Coils wound round bare steel teeth would be cut at the core's ends. One insulating piece is needed for each end, both alike: 3,000 a year.

The core's end face is z = 0. It has twelve teeth, 10.5 mm wide, at 15° and every 30°, with tip shoulders at radius 37.4 mm and slot floors at 52 mm. The bore is 71.6 mm and the frame around it 117 mm. Four 3 mm holes sit at radius 55.5 mm, at 45° and each quarter turn. Slot liners stand out 3 mm. After winding, 0.6 mm wedges are pushed in along the slots, just behind the tip shoulders, and stand out as far. Wire of 0.85 mm, laid by needle, crosses each tooth between radii 38.4 and 50.2 mm and builds up to 6.7 mm high at the outside. Above lies a 1.6 mm circuit board with four 2.4 mm holes in line with the core's, at most 14 mm up. Expect 150 °C and impregnating resin.

Twelve tooth covers, a rim and pegs in one piece call for injection moulding. PPS-GF40 stands the heat and resin. Everything draws along the axis with 0.6 to 1° of draft, and 5° on the rim's low edge, parted at the face on the core.

- **Saddles:** 4.5 mm high with edges of R1.5, so the wire turns only beyond the 3 mm liners. They are cored from below to walls of about 2 mm, which avoids sink marks.
- **Inner cheeks:** 9 mm high, above the 8 mm that the coil reaches there. About 4 mm stays open between neighbours for the needle.
- **Outer wall:** 2 mm thick and 12.5 mm high, between end turns and frame. The rim's 115.6 mm clears the frame's 117 mm.
- **Pegs:** four of 2.8 mm locate on the core. Posts carry the board at 12.5 mm, 1.3 mm over the end turns. Their 1.9 mm tips have 0.5 mm of play in its holes, because moulded pegs 111 mm apart scatter.

The model, in build123d:

```python
"""End insulator. A saddle and a cheek on each tooth, a wall round the end turns, and pegs for the stack and the connection ring."""

import math
from functools import cache
from build123d import *

DRAFT = 1
CORE_DRAFT = 2
STATOR_SEAT = 118
STATOR_BORE, SLOTS, FIRST_TOOTH = 71.6, 12, 15
TOOTH_W = 10.5
TOOTH_TIP = 37.4
SLOT_FLOOR = 52
PEG_R, PILOT_D = 55.5, 3
LINER_T = 0.25
LINER_PLAY = 0.05
LINER_OUT = 3
WEDGE_T = 0.6
SADDLE_R, INSULATOR_H, INSULATOR_WALL, INSULATOR_DRAFT, CHEEK_H = 1.5, 12.5, 2, 0.6, 9
SADDLE_H = LINER_OUT + SADDLE_R  # the wire turns only beyond the liner's end
INSULATOR_IN, INSULATOR_OUT, INSULATOR_BASE = SLOT_FLOOR + 0.8, STATOR_SEAT / 2 - 1.2, 1.5
LINING = LINER_PLAY + LINER_T
COIL_SPAN = (TOOTH_TIP + LINING + WEDGE_T + 2 * LINER_PLAY, 50.2)
RING_T = 1.6
RING_POST = 3.8
RING_PEG = 1.9


def polar(r, angle):
    return r * math.cos(math.radians(angle)), r * math.sin(math.radians(angle))


def slope(depth, angle=DRAFT):
    return depth * math.tan(math.radians(angle))


def rounded(corners, inset=0):
    """The face inside corners (x, y, radius) that run anticlockwise, moved in by inset."""
    arcs = []
    for before, (x, y, r), after in zip(corners[-1:] + corners[:-1], corners, corners[1:] + corners[:1]):
        a, b = (Vector(x, y) - Vector(*before[:2])).normalized(), (Vector(*after[:2]) - Vector(x, y)).normalized()
        side = math.copysign(1, a.cross(b).Z)
        left_a, left_b = Vector(-a.Y, a.X), Vector(-b.Y, b.X)
        centre = Vector(x, y) + (left_a + left_b) * ((side * r if r else inset) / (1 + a.dot(b)))
        reach = inset - side * r if r else 0
        arcs.append([centre + way * reach for way in (left_a, (left_a + left_b).normalized(), left_b)])
    edges = []
    for arc, following in zip(arcs, arcs[1:] + arcs[:1]):
        if (arc[0] - arc[2]).length > 1e-6:
            edges.append(Edge.make_three_point_arc(*arc))
        if (arc[2] - following[0]).length > 1e-6:
            edges.append(Edge.make_line(arc[2], following[0]))
    return Face(Wire(edges))


def drafted(corners, z0, z1, inset=0, angle=DRAFT):
    """A prism on those corners that stands on z0 and narrows toward z1."""
    ends = [(z0, inset), (z1, inset + slope(abs(z1 - z0), angle))]
    return Solid.make_loft([rounded(corners, i).outer_wire().moved(Pos(0, 0, z)) for z, i in ends], ruled=True)


def cone(d, z0, z1, angle=CORE_DRAFT):
    """A round boss or core, d across at z0, that narrows toward z1."""
    return Solid.make_cone(d / 2, d / 2 - slope(abs(z1 - z0), angle), abs(z1 - z0), Plane((0, 0, z0), z_dir=(0, 0, z1 - z0)))


def broken(corners):
    """A half section (r, z); a corner given as (r, z, size) is chamfered."""
    points = []
    for before, corner, after in zip(corners[-1:] + corners[:-1], corners, corners[1:] + corners[:1]):
        here = Vector(*corner[:2])
        cut = [here + (Vector(*other[:2]) - here).normalized() * corner[2] for other in (before, after)] if len(corner) > 2 else [here]
        points += [(round(p.X, 4), round(p.Y, 4)) for p in cut]
    return list(dict.fromkeys(points))


def revolved(section):
    with BuildPart() as body:
        with BuildSketch(Plane.XZ):
            Polygon(*broken(section), align=None)
        revolve(axis=Axis.Z)
    return body.part


PEGS = [polar(PEG_R, 45 + 90 * k) for k in range(4)]


def on_tooth(near, far, half, radius, height):
    """A drafted block across the tooth on +x."""
    return drafted([(near, -half, radius), (far, -half, radius), (far, half, radius), (near, half, radius)], 0, height, 0, INSULATOR_DRAFT)


@cache
def saddle_pockets():
    """They core the saddles out from the stack's side."""
    with BuildPart() as pockets:
        with PolarLocations(0, SLOTS, FIRST_TOOTH):
            add(on_tooth(COIL_SPAN[0], INSULATOR_IN, TOOTH_W / 2 - INSULATOR_WALL, 1, SADDLE_H - INSULATOR_WALL))
    return pockets.part


with BuildPart() as saddle:
    add(on_tooth(TOOTH_TIP - 0.5, INSULATOR_IN + 1, TOOTH_W / 2, 0, SADDLE_H))
    fillet(saddle.edges().filter_by(Axis.X).group_by(Axis.Z)[-1], SADDLE_R)
    add(on_tooth(STATOR_BORE / 2 + 0.2, TOOTH_TIP, TOOTH_W / 2 + 2.3, 0.5, CHEEK_H))
    add(on_tooth(TOOTH_TIP - 0.5, COIL_SPAN[0], TOOTH_W / 2, 0, CHEEK_H))  # keeps the wire off the wedges' way
with BuildPart() as insulator:
    lean, wall = slope(INSULATOR_H, INSULATOR_DRAFT), INSULATOR_IN + INSULATOR_WALL
    add(revolved([(INSULATOR_IN, 0), (INSULATOR_OUT, 0), (INSULATOR_OUT - lean, INSULATOR_BASE), (wall, INSULATOR_BASE), (wall - lean, INSULATOR_H), (INSULATOR_IN + lean, INSULATOR_H)]))
    with PolarLocations(0, SLOTS, FIRST_TOOTH):
        add(saddle.part)
    with Locations(*PEGS):
        add(cone(RING_POST, 0, INSULATOR_H, INSULATOR_DRAFT))
        add(cone(RING_PEG, INSULATOR_H, INSULATOR_H + RING_T + 1, DRAFT))
        add(cone(PILOT_D - 0.2, 0, -PILOT_D, DRAFT))
    add(saddle_pockets(), mode=Mode.SUBTRACT)

result = insulator.part
```
